- Carries two battery packs in a drone's nose: each 200 × 66 × 84 mm and 2.5 kg, side by side with 0.5 mm between, centred at x 220.
- Datum: x from the nose tip, y from the centre line. Top face 104 mm above the ground.
- Supports: bulkhead ending at x 82, with a slot for a tab at y 0; bulkhead starting at x 342, with slots at y ±35; cross web at x 214–217 under the floor, with a tab 24 × 3 mm at y 0. Bulkhead slots are 24.2 × 3.2 mm.
- Two straps, 20 × 1.2 mm, go round packs and floor at x 170 and 290.
- The body's inside half width here is about 55 at x 82, 73 at x 135, 79 at x 200 and 77 at x 342.
- Worst case: 3.5 g, 172 N down.
- Yearly need: 100.

The floor spans two gaps of about 130 mm. As a flat plate with slots it is quickest cut by laser, and 3 mm birch plywood is light and bonds to the supports.

The packs' weight bends the front span by about 1,600 N mm. The weakest section lies at x 170, where strap notches and lightening holes leave 60.5 mm of width, or 91 mm³. That gives at most 18 MPa against about 50 for the plywood along its face grain. Across the grain three-ply birch bears only about 10, so the floor must be cut with its face grain along x.

The outline widens from 52 to 76 mm each side of centre and stays inside the body. The strap notches start right at the packs' sides, so the straps pull straight down. Six windows of 40 × 36 mm with 10 mm corners save mass. One front tab, two rear tabs and a slot for the cross web locate the floor without a jig.

CAD program (CadQuery, mm):

```python
"""Battery floor."""

import cadquery as cq

PLY = 3
FRAMES = {"nose": 79, "cradle": 214, "front": 342, "rear": 605, "tail": 850}  # x of their front faces; the floor fills the 260 between nose and front
FLOOR_Z = 104
TAB, SLOT_PLAY = 24, 0.2
PACK = (200, 66, 84)
STRAP_X = (170, 290)
STRAP_W = 20


def plus_minus(half):
    return -half, half


def sheet():
    return cq.Workplane("XY", origin=(0, 0, FLOOR_Z - PLY))


def tabs(name, places):
    points = [(FRAMES[name] + PLY / 2, y) for y in places]
    return sheet().pushPoints(points).rect(PLY, TAB).extrude(PLY)


def rounded_cutouts(points, length, width, radius):
    return sheet().pushPoints(points).rect(length, width).extrude(PLY).edges("|Z").fillet(radius)


start, end = FRAMES["nose"] + PLY, FRAMES["front"]
edge = [(start, 52), (135, 72), (200, 76), (end, 76)]

cradle_slot = (
    sheet()
    .center(FRAMES["cradle"] + PLY / 2, 0)
    .rect(PLY + SLOT_PLAY, TAB + SLOT_PLAY)
    .extrude(PLY)
)
strap_notches = rounded_cutouts(
    [(x, y) for x in STRAP_X for y in plus_minus(PACK[1] + 10.25)], STRAP_W + 2, 20, 0.5
)
windows = rounded_cutouts(
    [(x, y) for x in (STRAP_X[0], 250, 312) for y in (-33, 33)], 40, 36, 10
)

floor = (
    sheet()
    .polyline([(x, -y) for x, y in edge] + edge[::-1])
    .close()
    .extrude(PLY)
    .union(tabs("nose", (0,)))
    .union(tabs("front", (-35, 35)))
    .cut(cradle_slot)
    .cut(strap_notches)
    .cut(windows)
)

result = floor
```
